This shaft joins the last gear of a robot vacuum's wheel drive to the wheel. There are two in each robot, so 100,000 a year.

All positions are along the shaft from the gear case's motor face, positive away from the wheel:
- Plain bushes, bore 5.06 mm: −3.6 to 2.4, and 8.2 to 14.2. The case is closed at 14.2.
- Plastic gear: 2.6 to 8.0. It may be bored and recessed to suit.
- Plastic wheel hub: its bore is blind at −12.2 and opens at −4.9. Its diameter is yours to set. The tyre's middle is at −10.

The gear goes on first. The shaft then passes through the inner bush from the gear's side, and the hub is pressed on last. Neither gear nor hub may slip at 0.7 N m. In the worst case the whole robot, 31 N, stands on one wheel. Floors are wet when it mops.

Wet floors call for stainless steel, and 304 can be headed. At 100,000 a year the shaft is cold headed from wire: the collar is upset and the grips are knurled by rolling, with hardly any waste.

The journals are 5 mm. With 31 N at the tyre, 9.4 mm from the inner bush's middle, the moment is 291 N mm and the stress about 24 MPa.

The wheel end must pass the 5.06 mm bush with its knurl on, so it is stepped down to 4.6 mm. There, 0.7 N m gives 37 MPa in shear.

A collar, 7.5 mm across and 1.5 mm thick, sets the gear's place. It runs 0.2 mm from the inner bush, and the gear runs 0.2 mm from the outer one, so the pair also limits end play. The shaft is 26 mm long: it bottoms in the hub and stops 0.4 mm short of the closed case.

CAD program (build123d, mm):

```python
"""Axle. The gear is pressed up to its collar, and its end bottoms in the hub.

The knurls are not drawn: along z they run from -11.6 to -5.4 in the hub, and from 4.7 to 7.6 in the gear.
"""

from build123d import *

PLAY = 0.2
PLANE_A = (2.6, 7.6)
PLANE_B = (8.2, 13.2)
AXLE_D = 5
AXLE_LONG = 26
AXLE_COLLAR = (7.5, 1.5)
BUSH_LONG = 6
KNURL_STEP = 0.4  # an end with a knurl of 0.5 pitch (DIN 82) is so much thinner than its journal, so that its crests pass the bushes
AXLE_END_D = AXLE_D - KNURL_STEP


def outline(*points):
    area = sum(a[0] * b[1] - b[0] * a[1] for a, b in zip(points, points[1:] + points[:1]))
    with BuildSketch() as sketch:
        Polygon(*(points if area > 0 else points[::-1]), align=None)
    return sketch.sketch


def turned(*profile, at=(0, 0)):
    """A body of revolution about z from (radius, z) points."""
    return Pos(*at) * revolve(Plane.XZ * outline(*profile), Axis.Z, mode=Mode.PRIVATE)


BUSH_U = PLANE_A[0] - PLAY - BUSH_LONG  # the inner bush stops on a lip here
AXLE_U = PLANE_B[0] + BUSH_LONG - 0.4 - AXLE_LONG
HUB_END, COLLAR_U = BUSH_U - 1.3, (PLANE_A[0], PLANE_A[0] + AXLE_COLLAR[1])
AXLE_PROFILE = [(0, AXLE_U), (AXLE_END_D / 2 - 0.4, AXLE_U), (AXLE_END_D / 2, AXLE_U + 0.4), (AXLE_END_D / 2, HUB_END), (AXLE_D / 2, HUB_END + KNURL_STEP),
                (AXLE_D / 2, COLLAR_U[0]), (AXLE_COLLAR[0] / 2, COLLAR_U[0]), (AXLE_COLLAR[0] / 2, COLLAR_U[1]), (AXLE_D / 2, COLLAR_U[1]),
                (AXLE_D / 2, AXLE_U + AXLE_LONG - 0.4), (AXLE_D / 2 - 0.4, AXLE_U + AXLE_LONG), (0, AXLE_U + AXLE_LONG)]

with BuildPart() as axle:
    add(turned(*AXLE_PROFILE))

result = axle.part
```
